A small camera hangs in the nose of a quadcopter between two upright cheeks; this is the cheek. Its tilt is set by hand from level to 30 degrees up. Take the camera's pivot as datum, with y to the rear and z up.

- The camera has two M2 side threads: one at the pivot, one 5.5 mm behind it when level. Each screw clamps through a 5 mm washer with 15 N.
- Decks lie 12.5 mm above and below the pivot, held apart by 25 mm posts. The lower is 2 mm thick, the upper 1.5 mm. Each has a slot 8.45 x 2.2 mm centred at y = 2.5.
- A post beside the cheek leaves 2.3 mm between itself and the camera.
- The camera weighs 6 g. The cheek mustn't rattle.
- Quantity: 600 a year.

The gap beside the post allows 2.3 mm, so I use 2 mm phenolic laminate and rout the outline flat.

A tab at top and bottom, 8.4 mm long, enters each deck and ends flush with its outer face. The shoulders are 25.1 mm apart, 0.1 mm more than the posts, so tightening the decks clamps the cheek and stops rattle. Round reliefs of 1.3 mm at the tab roots let the shoulders seat; they need a fine cutter. The tab ends are chamfered 0.3 mm to find their slots.

The pivot is a 2.2 mm hole. The second screw runs in an arc slot of 5.5 mm radius, 2.2 mm wide. Its ends allow for the screw's play, so the camera stops at 0 and 30 degrees without separate stops. Behind the arc the edge is waisted, leaving about 1.9 mm of laminate. A 10 x 3.5 mm slot above lightens it.

CAD program (CadQuery, mm):

```python
"""Side plate, drawn flat: x here is the brief's y, and y is its z. The camera's pivot lies at (-85.5, 16.5)."""

from math import cos, degrees, radians, sin
import cadquery as cq

BOTTOM_T, TOP_T, POST_H = 2, 1.5, 25
BOTTOM_Z = 2  # underside of the lower deck
DECK_Z = BOTTOM_Z + BOTTOM_T
TOP_Z = DECK_Z + POST_H
ROOF_Z = TOP_Z + TOP_T
M2_HOLE = 2.2
SIDE_T, TAB_L, TAB_Y, TAB_RELIEF, TAB_LEAD_IN = 2, 8.4, -83, 1.3, 0.3
SIDE_PINCH = 0.1  # the shoulders stand this much taller than the posts, so that tightening the decks clamps them
SIDE_FRONT, SIDE_BACK, SIDE_SHOULDER, SIDE_R = -92, -72, -77, 1.2
PIVOT_Y, PIVOT_Z = -85.5, DECK_Z + POST_H / 2
TILT_MOST = 30
TILT_ARM = 5.5
SIDE_LIGHT, SIDE_LIGHT_Z = (10, 3.5), 24
SIDE_TAB_ENDS = (TAB_Y - TAB_L / 2, TAB_Y + TAB_L / 2)
SIDE_FOOT, SIDE_HEAD = DECK_Z - SIDE_PINCH / 2, TOP_Z + SIDE_PINCH / 2
SIDE_RELIEFS = [(y + k * (TAB_RELIEF / 2 - 0.1), z) for y, k in zip(SIDE_TAB_ENDS, (-1, 1)) for z in (SIDE_FOOT, SIDE_HEAD)]

slack = degrees((M2_HOLE - 2) / 2 / TILT_ARM)


def swing(radius, angle):
    """The point at this radius and angle about the pivot."""
    return PIVOT_Y + radius * cos(radians(angle)), PIVOT_Z + radius * sin(radians(angle))


tab = (
    cq.Workplane("XY")
    .moveTo(TAB_Y, (BOTTOM_Z + ROOF_Z) / 2)
    .rect(TAB_L, ROOF_Z - BOTTOM_Z)
    .extrude(SIDE_T)
    .edges("|Z")
    .chamfer(TAB_LEAD_IN)
)
plate = (
    cq.Workplane("XY")
    .polyline([(SIDE_FRONT, SIDE_FOOT), (SIDE_BACK, SIDE_FOOT), (SIDE_SHOULDER, PIVOT_Z), (SIDE_SHOULDER + 2, SIDE_HEAD), (SIDE_FRONT, SIDE_HEAD)])
    .close()
    .extrude(SIDE_T)
    .edges("|Z")
    .fillet(SIDE_R)
    .union(tab)
)
reliefs = cq.Workplane("XY").pushPoints(SIDE_RELIEFS).circle(TAB_RELIEF / 2).extrude(SIDE_T)
light = cq.Workplane("XY").pushPoints([(TAB_Y, SIDE_LIGHT_Z)]).slot2D(*SIDE_LIGHT).extrude(SIDE_T)

low, middle, high = slack - TILT_MOST, -TILT_MOST / 2, -slack
inner, outer = TILT_ARM - M2_HOLE / 2, TILT_ARM + M2_HOLE / 2
tilt_slot = (
    cq.Workplane("XY")
    .moveTo(*swing(outer, low))
    .threePointArc(swing(outer, middle), swing(outer, high))
    .tangentArcPoint(swing(inner, high), relative=False)
    .threePointArc(swing(inner, middle), swing(inner, low))
    .tangentArcPoint(swing(outer, low), relative=False)
    .close()
    .extrude(SIDE_T)
)
pivot = cq.Workplane("XY").moveTo(PIVOT_Y, PIVOT_Z).circle(M2_HOLE / 2).extrude(SIDE_T)

result = plate.cut(reliefs).cut(light).cut(tilt_slot).cut(pivot)
```
